Two people carry a 55 kg tile saw, one at each end. Each needs something to hold.

- It attaches to the outer face of the frame's end member, a mild steel box section 30 mm deep, with 2 mm walls, that reaches from the bench to 40 mm up. That face is free for 180 mm to either side of its middle.
- Corner posts stand 35 mm out from the same face; the handle mustn't stick out beyond them.
- Behind and above the end member is a water tray, whose rim overhangs to 6 mm behind the face. A gloved hand, 100 mm wide, has to fit between.
- The motor makes one end heavier: allow 350 N on one handle.
- The saw is used wet and stands outdoors.
- Quantity: 6,000 a year.

A single bent rod does this with no joints at the grip. It is 12 mm mild steel, welded at both ends into holes in the end member and powder coated with the frame.

The ends enter 280 mm apart, 15 mm deep. The rod comes out 24 mm, turns up and inward, and forms a grip 62 mm above the ends with about 154 mm of straight length. Its outer side is 30 mm from the face, inside the posts, and 24 mm remain to the tray's rim for the fingers.

Taken harshly, as a straight beam over 280 mm with 350 N in the middle, the rod sees 24.5 N·m, or 144 MPa. A 10 mm rod would see about 250 MPa, above the 235 MPa yield. All four bends have one radius, 18 mm, so one bending tool serves. That leaves 6 mm of straight rod outside the wall for the weld.

The model, in CadQuery:

```python
"""Carry handle. Its origin is on the end member's outer face, at the middle, 18 mm above the bench, level with the rod's ends; x points outward and z up."""

from math import radians, tan
import cadquery as cq

ROD, ROD_BEND, CARRY_REACH, CARRY_SEAT, CARRY_Y, CARRY_Z, CARRY_GRIP_Y, CARRY_GRIP_Z = 12, 18, 24, 15, 140, 18, 85, 80


def slope(angle):
    return tan(radians(angle))


CARRY_PATH = [(-CARRY_SEAT, -CARRY_Y, 0), (CARRY_REACH, -CARRY_Y, 0), (CARRY_REACH, -CARRY_GRIP_Y, CARRY_GRIP_Z - CARRY_Z)]
CARRY_PATH += [(x, -y, z) for x, y, z in CARRY_PATH[::-1]]

corners, start = [cq.Vector(*p) for p in CARRY_PATH], cq.Vector(*CARRY_PATH[0])
edges = []
for a, b, c in zip(corners, corners[1:], corners[2:]):
    before, after = (b - a).normalized(), (c - b).normalized()
    lead = ROD_BEND * tan(before.getAngle(after) / 2)
    bend_start, bend_end = b - before * lead, b + after * lead
    edges.append(cq.Edge.makeLine(start, bend_start))
    edges.append(cq.Edge.makeTangentArc(bend_start, before, bend_end))
    start = bend_end
edges.append(cq.Edge.makeLine(start, corners[-1]))
path = cq.Wire.assembleEdges(edges)

handle = cq.Workplane("YZ", origin=CARRY_PATH[0]).circle(ROD / 2).sweep(path)

result = handle
```
